A small chain sprocket sticks out of a drive box on a farm cart, and a frame leg stands just beyond it. We need a part that guards the sprocket and carries the chain's pull across to the leg.

- From the box's wall to the leg's face is 37 mm. The leg is 25 mm wide, in line with the shaft.
- The sprocket reaches 32.7 mm out from the wall. With its chain it is 80 mm across. The chain leaves downward, one strand upright and the other leaning out by 18 degrees.
- Four M6 bolts clamp the motor to the wall, 78 mm to either side of the shaft, 17 above and below. Motor and sprocket shift 14 mm up and down in all, and the bolts with them.
- Two M6 bolts come through the leg, 37 mm above and 39 below the shaft's middle position.
- The box's lid is 52 mm above that position.
- Peak chain pull: 875 N downward.
- Mud and rain; 120 a year.

A hat section carries the pull and covers the sprocket's end and sides: its feet lie on the wall, its crown lies on the leg, and two upright cheeks join them. The pull runs down the cheeks as shear, only 875 / (2 x 94.6 x 2) = 2.3 MPa in 2 mm sheet, where a 5.4 mm hole takes its share of their 100 mm.

It is laser-cut from 5052 and folded, feet first and then the cheeks. The depth is the full 37 mm, which leaves 2.3 mm between sprocket and crown. The cheeks are 128 mm apart inside. At the hood's lower edge the leaning strand clears one of them by 2 to 6 mm, depending on where the shaft is set. The hood is 100 mm high and open below for the chain. The box's lid covers its open top.

The open lower end is not safe by itself. Fingers fit through its 128 x 35 mm and reach the place where the chain runs onto the sprocket, only 44 to 58 mm above the edge. A floor in the hood would still leave the wheel's sprocket bare, so one fixed chain case has to cover both. It is asked of the drive's designer: 2 mm sheet, from this edge down and round the wheel's sprocket, with no gap over 4 mm. The chain's lowest point is 390 mm below the edge. At the axle the case must stay within 31 mm of the plane of the box's wall, and its lower half must come off, because the wheel drops out downward. The cart is not to be driven without the case.

The case laps the cheeks from outside and is held there by two M4 x 6 screws. Each cheek has a 5.4 mm hole for a clinched nut, 12 mm above the edge. The nut stands 2 mm into the hood. At its lower side, 8 mm up, the leaning strand still clears it by 2 + 8 x tan 18° - 2 = 2.6 mm. Both cheeks are alike, so one hood serves either side of the cart.

The feet share the motor's four bolts. Their slots have the same 14 mm of travel, so the hood stays fixed to the leg while the motor is shifted. Two 8.7 mm holes in the crown take clinched nuts, because no spanner gets in behind the sprocket.

The model, in build123d:

```python
"""Sprocket hood. Guards the drive sprocket and leads the chain's pull into the outer leg.
The origin is on the box's wall, at the hood's lower edge and 51 below the shaft's middle position; y points up and z toward the leg."""

from build123d import *

DECK_W = 940
EDGE_X = DECK_W / 2
M6_CLEAR = 6.6
CLINCH_M4_HOLE, CLINCH_M6_HOLE = 5.4, 8.7
FRAME_D = 25  # depth of the leg
FORK_X = EDGE_X - FRAME_D
MOTOR_FACE_X = 400
MOTOR_MID_Z = 611
MOTOR_PLATE_T = 6
MOTOR_PLATE_W = 180
MOTOR_BOLT_Y, MOTOR_BOLT_UP, TENSION = 78, 17, 14  # a new chain leaves 12 of the slots' travel, for 2.2 % of wear
MOTOR_BOLTS = [(a * MOTOR_BOLT_Y, b * MOTOR_BOLT_UP) for a in (-1, 1) for b in (-1, 1)]
SHEET = 2
BEND_R = 2
HOOD_W, HOOD_Z, HOOD_SCREW_Z = 132, (560, 660), (648, 572)
CASE_SCREW_UP = 12  # from the lower edge; the chain case is screwed to both cheeks
BOX_OUT_X = MOTOR_FACE_X + MOTOR_PLATE_T + SHEET
HOOD_H, HOOD_D = HOOD_Z[1] - HOOD_Z[0], FORK_X - BOX_OUT_X
Y = Vector(0, 1, 0)
Z = Vector(0, 0, 1)


def folded(points, t=SHEET, r=BEND_R):
    """The section of a sheet whose middle follows points through square bends."""
    path = [Vector(p) for p in points]
    left = [Z.cross(b - a).normalized() * t / 2 for a, b in zip(path, path[1:])]
    shifts = [left[0], *(a + b for a, b in zip(left, left[1:])), left[-1]]
    with BuildSketch() as section:
        with BuildLine():
            Polyline(*[p + s for p, s in zip(path, shifts)], *[p - s for p, s in zip(path, shifts)][::-1], close=True)
        make_face()
        for p, s, a, b in zip(path[1:], shifts[1:], left, left[1:]):
            inward = s if a.cross(b).Z > 0 else -s
            fillet(section.vertices().sort_by_distance(p + inward)[0], r)
            fillet(section.vertices().sort_by_distance(p - inward)[0], r + t)
    return section.sketch


HOOD_FOOT_SLOTS = [(u, MOTOR_MID_Z + v - HOOD_Z[0]) for u, v in MOTOR_BOLTS]
HOOD_LEG_HOLES = [(0, z - HOOD_Z[0]) for z in HOOD_SCREW_Z]

m = SHEET / 2
half = [(MOTOR_PLATE_W / 2, m), (HOOD_W / 2 - m, m), (HOOD_W / 2 - m, HOOD_D - m)]
with BuildPart() as part:
    extrude(Plane.XZ * folded(half + [(-u, v) for u, v in half[::-1]]), amount=HOOD_H, dir=Y)
    with BuildSketch():
        with Locations(*HOOD_FOOT_SLOTS):
            SlotCenterToCenter(TENSION, M6_CLEAR, rotation=90)
    extrude(amount=SHEET, mode=Mode.SUBTRACT)
    with Locations(*HOOD_LEG_HOLES):
        Hole(CLINCH_M6_HOLE / 2)
    with BuildSketch(Plane.YZ):
        with Locations((CASE_SCREW_UP, HOOD_D / 2)):
            Circle(CLINCH_M4_HOLE / 2)
    extrude(amount=HOOD_W, both=True, mode=Mode.SUBTRACT)  # through both cheeks

result = part.part
```
